Between a camera head's tilt motor and the leg of its camera cradle sits one turning part, on which the leg is set higher or lower. Datum: tilt axis, x to the rear, y downward, z = 0 at the motor's flange face, z toward the camera.

- Flange: 58 mm across, spigot 36 x 2 mm, six M4 threads on a 50 mm circle from 30 degrees, 3 mm dowel at (25, 0), 3 mm proud.
- Leg: 56 mm wide, flat back, long edges bevelled 45 degrees above a 0.6 mm land. It slides along y.
- A separate claw clamps the leg's front edge with two M4 screws along x, at y = ±20, z = 4.6. It hooks behind this part.
- The leg's slot, 14 mm behind the axis, runs over an M4 screw head at y = 20.
- Travel ends when a 5 mm pin at radius 35.5, straight to the rear at (35.5, 0), reaching z = -7, meets a buffer.
- A fixed cover behind it, at z = -1, has a 79 mm opening, which should be hidden as far as the claw allows.
- 40 N at z = 68; 2.5 N m of torque. 150 a year.

The leg must slide freely, then lock without play. A fixed rail at the rear hooks over one bevelled edge at 45 degrees; the claw pulls the other edge in from the front. For the claw I cut a flat at x = -28 with a 2 mm bevel on its back edge, so tightening draws the leg inward and down onto the face.

The disc is 82 mm across, so its round part overlaps the opening by 1.5 mm; at the flat a narrow gap stays open in front of the claw. It is 8 mm thick, which sinks the flange screws below the leg with 3 mm under their heads. The load is mild: 40 N x 68 mm is 2.7 N m, or about 36 N on the worst of six screws.

The rail is 4 mm high and 52 mm long. The stop pin is pressed through the disc at 35.5 mm radius, where full torque puts 70 N on it.

6061 is milled from the back first, then rail and flat, and black anodised because the leg slides on it.

The part in OpenSCAD (millimetres):

```openscad
// Tilt disc. The leg slides under the rail at its rear; the claw sits on the flat at its front.

$fn = 96;
eps = 0.01;

SLIP = 0.04;
FLANGE_CIRCLE = 50;
SPIGOT_D = 36;
LEAD_IN = 0.5;
FLANGE_GRIP = 3;
PRESS = 0.02;  // holes for pressed pins are reamed PRESS under size
STOP_R = 35.5;
STOP_PIN = 5;
DOWEL_D = 3;
DOWEL_SLOT = 4;
DISC_D = 82;
DISC_THICK = 8;
DISC_RAIL = 4;
RAIL_LENGTH = 52;
RAIL_RISE = 3;
DISC_BEVEL = 2;
CRADLE_WIDTH = 56;
LEG_STOP = [14, 20];
CLAW_SCREWS = 40;
CLAW_SCREW_Z = 4.6;
CLAW_THREAD = 10.5;
DOVETAIL_LAND = 0.6;
PITCH = 0.7;  // M4
CLEAR = 4.5;  // M4
BORE_D = 7.6;

LEG_EDGE = CRADLE_WIDTH / 2;
RAIL_FOOT = LEG_EDGE + DOVETAIL_LAND;
lip = RAIL_FOOT - RAIL_RISE;
top = DISC_THICK + DISC_RAIL;

module blind_hole(d, depth) {
    translate([0, 0, -depth])
        cylinder(d = d, h = depth + eps);
}

module tapped_hole(d, depth) {
    blind_hole(d, depth);
    blind_hole(d - PITCH, depth + 3 * PITCH);
}

module through_hole(d) {
    translate([0, 0, -eps])
        cylinder(d = d, h = top + 2 * eps);
}

module pilot_bore(d) {
    through_hole(d, $fn = 192);
    translate([0, 0, -eps])
        cylinder(r1 = d / 2 + LEAD_IN + eps, r2 = d / 2 - eps, h = LEAD_IN + 2 * eps, $fn = 192);
}

module dowel_slot() {
    translate([FLANGE_CIRCLE / 2, 0, -eps])
        linear_extrude(DOWEL_SLOT + eps)
            hull()
                for (side = [1, -1])
                    translate([side * (1.5 - SLIP) / 2, 0])
                        circle(d = DOWEL_D + SLIP);
}

// Pilot bore, six counterbores and dowel slot of a piece that sits on a drive shaft, at z = 0.
module flange_seat(thickness) {
    pilot_bore(SPIGOT_D);
    for (k = [0:5])
        rotate([0, 0, 30 + k * 60])
            translate([FLANGE_CIRCLE / 2, 0, 0]) {
                through_hole(CLEAR);
                translate([0, 0, FLANGE_GRIP])
                    cylinder(d = BORE_D, h = thickness - FLANGE_GRIP + eps);
            }
    dowel_slot();
}

module disc_profile() {
    polygon([
        [DISC_BEVEL - LEG_EDGE, 0],
        [DISC_D, 0],
        [DISC_D, DISC_THICK],
        [-LEG_EDGE, DISC_THICK],
        [-LEG_EDGE, DISC_BEVEL]
    ]);
}

// The foot of the rail reaches into the disc.
module rail_profile() {
    polygon([
        [RAIL_FOOT, DISC_THICK - 1],
        [DISC_D, DISC_THICK - 1],
        [DISC_D, top],
        [lip, top],
        [lip, DISC_THICK + RAIL_RISE],
        [RAIL_FOOT, DISC_THICK]
    ]);
}

difference() {
    intersection() {
        union() {
            rotate([90, 0, 0])
                linear_extrude(2 * DISC_D, center = true)
                    disc_profile();
            rotate([90, 0, 0])
                linear_extrude(RAIL_LENGTH, center = true)
                    rail_profile();
        }
        translate([0, 0, -1])
            cylinder(d = DISC_D, h = top + 2, $fn = 288);
    }
    flange_seat(DISC_THICK);
    translate(LEG_STOP)
        through_hole(4);
    translate([STOP_R, 0, 0])
        through_hole(STOP_PIN - PRESS);
    for (side = [1, -1])
        translate([-LEG_EDGE, side * CLAW_SCREWS / 2, CLAW_SCREW_Z])
            rotate([0, -90, 0])
                tapped_hole(4, CLAW_THREAD);
}
```
